Between the handle on a cabinet's door and the isolator deep inside runs a shaft. It stays with the isolator when the door opens.

All depths are from the door's outer face.
- Isolator hub: a 10.1 mm square bore from 191.5 to 221.5 mm, with an M5 set screw.
- Padlock arm: 4 mm thick with a 10.2 mm square hole, lying on the hub's front. A 3 mm spring pin through the shaft, centred at 186 mm, keeps it there and stops the shaft from sliding in.
- Handle coupler: a 15.5 mm bore whose floor is at 14 mm. Its slot drives a 5 mm spring pin through the shaft, centred at 28 mm and parallel to the other pin.

The torque is about 12 Nm, at most 20 Nm. With welded contacts the hub stops 35 degrees before off, and the front pin must then stay more than 6 degrees from off. 150 a year.

Bright square bar of 10 mm fits hub and arm as it comes, so the shaft only needs sawing to 204.5 mm and two cross holes. It ends 3 mm short of the coupler's floor. Across its corners it measures 14.1 mm, which leaves 0.7 mm a side in the coupler's bore.

The hard spot is the 5 mm hole for the driving pin. At 20 Nm the pin presses on the hole's edges with 6 x 20,000 / (5 x 10²) = 240 MPa. S235 would begin to yield there, so I take C45.

Twist matters for safety, because a soft shaft could let the handle reach off while the contacts are welded. Over the 163.5 mm from pin to hub, 20 Nm gives 20,000 x 163.5 / (0.141 x 10⁴ x 80,000) = 0.029 rad, or 1.7 degrees. The pin still stops some 33 degrees before off.

The second hole, 3 mm, takes the arm's pin, 35.5 mm from the rear end. Zinc plating keeps rust away.

CAD program (OpenSCAD, mm):

```openscad
// Switch shaft. Its rear end, 221.5 mm behind the door's outer face, lies on z = 0; z runs toward the door.

$fn = 96;

PLATE = 2.5;  // mounting plates, the disconnector's frame
DOOR_Y = -275;
SHAFT = 10;
SHAFT_TIP = -17;
CROSS_PIN = 5;
CROSS_PIN_Z = -28;
PLATE_Y = 40;
ISOLATOR_PAD = 60;
EAR_H = 28.5;
CRANK_T = 4;
TOGGLE_GAP = 22;
TOGGLE_Z = EAR_H + PLATE + TOGGLE_GAP / 2;
HUB_NOSE = 24;
HUB_GRIP = 30;
ARM_PIN = 3;
BAR_T = 5;
ISOLATOR_Z = ISOLATOR_PAD - BAR_T / 2;
SHAFT_FOOT = ISOLATOR_Z + TOGGLE_Z + HUB_NOSE - HUB_GRIP;
SHAFT_L = PLATE_Y - DOOR_Y + SHAFT_TIP - SHAFT_FOOT;
eps = 0.01;

// Hole along x, through the shaft at height z.
module drill(d, z) {
    translate([0, 0, z])
        rotate([0, 90, 0])
            cylinder(d = d, h = SHAFT + 2 * eps, center = true);
}

difference() {
    translate([-SHAFT / 2, -SHAFT / 2, 0])
        cube([SHAFT, SHAFT, SHAFT_L]);
    drill(CROSS_PIN, SHAFT_L + CROSS_PIN_Z - SHAFT_TIP);
    drill(ARM_PIN, HUB_GRIP + CRANK_T + ARM_PIN / 2);
}
```
